Four small pinions in a pipette's counter need a common axle that stays fixed in the frame.

The frame is glass-filled plastic. It has two seats in line, both drilled 1.0 mm. Measured upward from the lower deck's top face, the lower seat runs from −1.8 to 0 mm and the upper one from 25.5 to 27.7 mm. The pinions have 1.08 mm bores and lie between 0.1 and 19.5 mm. They are held in place while the axle is pushed down through them from above.

It must not work loose or turn, although the pipette is autoclaved at 121 °C again and again. The pinions carry only the light drag of number rings. We need 20,000 a year.

The seats and the pinion bores call for a 1 mm pin. At 29.5 mm long it fills both seats. It is stainless 304 wire, cut to length with chamfered ends that find the bores on the way down.

The pin also has to hold itself. A press fit along its full length would have to be forced through both seats. So most of it is plain and slides through, and only the top 5 mm is knurled, to 1.05 mm over the crests. The knurl bites into the upper seat during the last 5 mm of the push, and keeps the pin from turning or creeping out.

The knurl's lower end stops about 3 mm above the highest pinion, so all four turn on smooth wire. Rolling raises the crests from the wire itself, with no cutting.

The part in FreeCAD (millimetres):

```python
"""Pinion pin, knurled end up. Its lower end is at z = 0, 1.7 mm below the lower deck's top face."""

import FreeCAD as App
import Part
from FreeCAD import Vector

KNURL_L = 5
PIN_D = 1
PIN_L = 29.5
PIN_KNURL = 1.05


def make_pin(d, length):
    pin = Part.makeCylinder(d / 2, length)
    rims = [e for e in pin.Edges if isinstance(e.Curve, Part.Circle)]
    return pin.makeChamfer(d / 10, rims)


# Slides through its drilled seats until the knurl's crests bite
pin = make_pin(PIN_D, PIN_L)
knurl = make_pin(PIN_KNURL, KNURL_L).translated(Vector(0, 0, PIN_L - KNURL_L))

result = pin.fuse(knurl).removeSplitter()
Part.show(result)
```
